A belt-driven generator on a mower has to slide to fit and tension its belt, and this part carries it. From the generator's axis, with x along the belt, the generator has four M8 threads at ±42, ±42, a 144 mm round body above and a 25 mm shaft shoulder that points down through the part. Below is a flat bridge with four upright M6 studs at x ±32, y ±98. Between the two rows of studs it has a window for the pulley and the heads of the M8 bolts, 136 mm along the belt and 106 mm across, its middle 1 mm from the axis on the side away from the engine. The axis must be able to move from 14 mm toward the engine to 16 mm away from it. The generator gives 5 kW at 4,170 r/min through a 90 mm pulley, and the belt loads its shaft with about 500 N. The engine shakes everything; grass and water get in. 300 a year.

Sliding on four fixed studs means four slots, and a flat plate is all that is needed: S235, 5 mm, laser-cut and zinc plated. 

Each slot runs 30 mm between its end centres and is 6.6 mm wide. The slots sit 1 mm off centre toward the engine, because the travel is 14 mm one way and 16 the other. At 98 mm from the axis their nuts are well outside the generator's body and can be reached with a spanner.

Nuts that clamp with 5 kN each hold 4 × 5 × 0.15 = 3 kN by friction, six times the belt's load. The 30 mm centre hole clears the shaft's shoulder by 2.5 mm all round. The outline, 132 × 226 mm, leaves over 11 mm of metal beyond every slot.

CAD program (FreeCAD, mm):

```python
"""Generator plate."""

import FreeCAD as App
import Part
from FreeCAD import Vector

CLEAR = {3: 3.4, 4: 4.5, 5: 5.5, 6: 6.6, 8: 9, 10: 11, 12: 13.5}  # clearance holes
GENERATOR_BOLTS = 42
SLIDE = (132, 226)
SLIDE_T = 5
SLIDE_STUDS = (64, 196)
SLIDE_TRAVEL = (-14, 16)
STUD_D = 6


def grid(a, b, centre=(0, 0)):
    return [(centre[0] + i * a / 2, centre[1] + k * b / 2) for i in (-1, 1) for k in (-1, 1)]


def slot(x, y, length, d):
    """Slot along x, length between the end centres."""
    r = d / 2
    x0, x1 = x - length / 2, x + length / 2
    wire = Part.Wire([
        Part.LineSegment(Vector(x0, y - r, 0), Vector(x1, y - r, 0)).toShape(),
        Part.Arc(Vector(x1, y - r, 0), Vector(x1 + r, y, 0), Vector(x1, y + r, 0)).toShape(),
        Part.LineSegment(Vector(x1, y + r, 0), Vector(x0, y + r, 0)).toShape(),
        Part.Arc(Vector(x0, y + r, 0), Vector(x0 - r, y, 0), Vector(x0, y - r, 0)).toShape(),
    ])
    return Part.Face(wire).extrude(Vector(0, 0, SLIDE_T))


plate = Part.makeBox(*SLIDE, SLIDE_T, Vector(-SLIDE[0] / 2, -SLIDE[1] / 2, 0))
plate = plate.makeFillet(8, [e for e in plate.Edges if e.BoundBox.ZLength > SLIDE_T / 2])

cuts = [Part.makeCylinder(15, SLIDE_T)]
for x, y in grid(2 * GENERATOR_BOLTS, 2 * GENERATOR_BOLTS):
    cuts.append(Part.makeCylinder(CLEAR[8] / 2, SLIDE_T, Vector(x, y, 0)))
for x, y in grid(*SLIDE_STUDS, (-sum(SLIDE_TRAVEL) / 2, 0)):
    cuts.append(slot(x, y, SLIDE_TRAVEL[1] - SLIDE_TRAVEL[0], CLEAR[STUD_D]))

result = plate.cut(cuts)
Part.show(result)
```
